- Grips a T5 timing belt with steel cords, 20 mm wide, against a flat backing plate.
- The belt lies with its smooth back on the plate. It is 1.0 mm thick between its teeth, which are 1.2 mm high at 5 mm pitch.
- The backing plate offers 60 × 36 mm, with four 4.5 mm clearance holes at 20 mm along and 14 mm across from its middle. M4 screws come through from the plate's side.
- Pull on the belt: up to 570 N, rising and falling at every stroke. A tooth may bear 47.5 N.
- In the tightest place 6.5 mm is free, from the backing plate to the next surface.
- The grip must not depend on how hard the screws are tightened.
- 600 a year.

Start from the teeth: 570 / 47.5 is twelve, so the clamp has twelve grooves and is 60 mm long. Each groove is 1.4 mm deep, so a tooth bears on its flanks and not on its tip.

A channel 20.6 mm wide and 0.9 mm deep takes the 1.0 mm of belt between the teeth. The screws squeeze the belt by 0.1 mm, and then the lands on both sides meet the backing plate. Tightening harder only loads the lands, not the belt.

The whole clamp is 5.9 mm thick, which leaves 0.6 mm free in the tightest place. The four M4 threads go right through that thickness; in aluminium they would be weak for a joint that is opened whenever a belt is changed, so I use S235, zinc plated. The grooves have round ends, as a small end mill leaves them, and run slightly past the belt's edges so that its teeth seat over their full width.

The model, in build123d:

```python
"""Belt clamp, from the middle of its channel's floor. The belt runs along x; the backing plate lies on the lands, at z = 0.9."""

import math
from build123d import *

BELT_PITCH, BELT_W, BELT_LAND, BELT_BACK, BELT_TOOTH = 5, 20, 0.425, 0.575, 1.2
CLAMP_L, SHORT_CLAMP_L, CLAMP_W, CLAMP_T = 12 * BELT_PITCH, 10 * BELT_PITCH, 36, 5  # a tooth bears 47.5 N: 570 and 475 N
CLAMP_SQUEEZE = 0.1
CLAMP_LAND, CLAMP_CHANNEL = BELT_LAND + BELT_BACK - CLAMP_SQUEEZE, BELT_W + 0.6
CLAMP_GROOVE = (2.1, 2.9, BELT_TOOTH + 0.2, 30)  # width at its foot and at its mouth, depth, slope of the mouth
CLAMP_HOLES, SHORT_CLAMP_HOLES = ([(s * (length / 2 - 10), v) for s in (-1, 1) for v in (-14, 14)] for length in (CLAMP_L, SHORT_CLAMP_L))
PX, PY, PZ = Vector(1, 0, 0), Vector(0, 1, 0), Vector(0, 0, 1)
ON_BASE = (Align.CENTER, Align.CENTER, Align.MIN)
CUT = Mode.SUBTRACT


def facing(point, way, across=None):
    """A place whose z points along way."""
    return Location(Plane(point, x_dir=across or (PY if abs(way.X) > 0.5 else PX), z_dir=way))


def on_z(z, points):
    return [(x, y, z) for x, y in points]


def slab(x0, x1, y0, y1, z0, z1, mode=Mode.ADD):
    with Locations(((x0 + x1) / 2, (y0 + y1) / 2, (z0 + z1) / 2)):
        Box(abs(x1 - x0), abs(y1 - y0), abs(z1 - z0), mode=mode)


def rounds(points, way, d, length, mode=Mode.ADD):
    with Locations(*[facing(p, way) for p in points]):
        Cylinder(d / 2, length, align=ON_BASE, mode=mode)


def holes(points, way, d, depth):
    rounds(points, way, d, depth, CUT)


def clamp_grooves(length):
    return [(k + 0.5) * BELT_PITCH - length / 2 for k in range(length // BELT_PITCH)]


length = CLAMP_L
screws_at = CLAMP_HOLES

foot, mouth, depth, slope = CLAMP_GROOVE
lean = math.tan(math.radians(slope))
with BuildPart() as clamp:
    slab(-length / 2, length / 2, -CLAMP_W / 2, CLAMP_W / 2, -CLAMP_T, CLAMP_LAND)
    slab(-length / 2, length / 2, -CLAMP_CHANNEL / 2, CLAMP_CHANNEL / 2, 0, CLAMP_LAND, CUT)
    for width, deep, taper in ((mouth + 2 * lean * CLAMP_LAND, (mouth - foot) / 2 / lean, slope), (foot, depth, 0)):
        with BuildSketch(Plane.XY.offset(CLAMP_LAND)):
            with Locations(*[(x, 0) for x in clamp_grooves(length)]):
                SlotCenterToCenter(BELT_W, width, rotation=90)
        extrude(amount=-CLAMP_LAND - deep, taper=taper, mode=CUT)
    holes(on_z(CLAMP_LAND, screws_at), -PZ, 4, CLAMP_T + CLAMP_LAND)

result = clamp.part
```
